Design the fixed shaft on which one of the robot's two-wheeled side arms swings. All distances are from the outer face of the chassis wall.

Outside: two ball bearings, 20 × 42 × 12 mm, at 13 to 25 mm and 31 to 43 mm, with a loose ring between them. A DIN 471 circlip, 20 × 1.2, holds the outer one. A closed cap has its floor at 46.2 mm. Inside: the wall has a 20.3 mm hole. The shaft's support is a bar with a 20 mm bore, from 8.3 to 37.3 mm inside. A 6.6 mm hole in the bar's top, 18 mm inside, admits a screw. An O-ring of 20 mm bore seals on the shaft at the wall.

At the end of the swing the shaft takes 600 N upward at 58 mm outside and 1.9 kN upward at 15 mm outside. The arm swings 15 degrees each way. Wet, salted roads. 1,000 a year.

Bending governs. At the bar's mouth the two forces give 600 × 66 + 1,900 × 23 = 83 Nm. The weakest section is the screw's cross hole 18 mm inside. If the moment falls evenly to the shank's end, 83 × 17 / 27 = 52 Nm is left there on about 380 mm³: 137 MPa. Stainless 303 yields at roughly 240 and is easy to machine. It resists salt less well than 304, so pitting under the O-ring is to be tested.

The shank is 19.96 mm across and 35 mm long, to slide into the bar. Its cross hole is threaded M6, so one screw from above stops it turning or coming out. On the way in, this hole passes through the O-ring, and sharp mouths would cut it. Both edges are therefore rounded by 0.5 mm, and polished after tapping. A 24 mm collar, 13 mm long, bears on the wall and sets the first bearing's place. Beyond it a 20 mm seat carries both bearings and ends in the circlip groove, 19 mm across. The shaft ends at 45.8 mm, just clear of the cap.

A 12 mm bore from the outer end takes out about 46 g. It stops 6 mm inside the wall, before the bar's mouth, where the bending peaks.

The model, in CadQuery:

```python
"""Stub shaft."""

import cadquery as cq

ARM_X = 179
ARM_T = 14
PIVOT_D = 20
PIVOT_W = 12
COLLAR_D = 24
SHANK_L = 35
SHANK_SCREW = 18
SCREW_MOUTH = 0.5  # radius on both mouths of the cross hole, polished after tapping: they slide through the O-ring
STUB_BORE = 12
PIVOT_GAP, PIVOT_CLIP = 6, (19, 1.2)  # spacer between the two bearings; groove and thickness of the circlip DIN 471 20 x 1.2
TRAY_X = 168

COLLAR_L = ARM_X + ARM_T - PIVOT_W - TRAY_X
STUB_CLIP = COLLAR_L + 2 * PIVOT_W + PIVOT_GAP
STUB_END, STUB_FLOOR = STUB_CLIP + PIVOT_CLIP[1] + 1.6, -6

shank = cq.Workplane("XY").circle(PIVOT_D / 2 - 0.02).extrude(-SHANK_L).faces("<Z").edges().chamfer(0.8)
collar = cq.Workplane("XY").circle(COLLAR_D / 2).extrude(COLLAR_L).edges("%CIRCLE").chamfer(0.3)
pivot = (
    cq.Workplane("XY", origin=(0, 0, COLLAR_L))
    .circle(PIVOT_D / 2)
    .extrude(STUB_END - COLLAR_L)
    .faces(">Z")
    .edges()
    .chamfer(0.6)
)

clip_groove = (
    cq.Workplane("XY", origin=(0, 0, STUB_CLIP))
    .circle(PIVOT_D)
    .circle(PIVOT_CLIP[0] / 2)
    .extrude(PIVOT_CLIP[1] + 0.1)
)
bore = cq.Workplane("XY", origin=(0, 0, STUB_FLOOR)).circle(STUB_BORE / 2).extrude(STUB_END - STUB_FLOOR)
cross_hole = cq.Workplane("XZ", origin=(0, 0, -SHANK_SCREW)).circle(3).extrude(PIVOT_D, both=True)

stub = (
    shank.union(collar)
    .union(pivot)
    .cut(clip_groove)
    .cut(bore)
    .cut(cross_hole)
    .edges("%BSPLINE")  # only the cross hole's mouths are such curves
    .fillet(SCREW_MOUTH)
)

result = stub
```
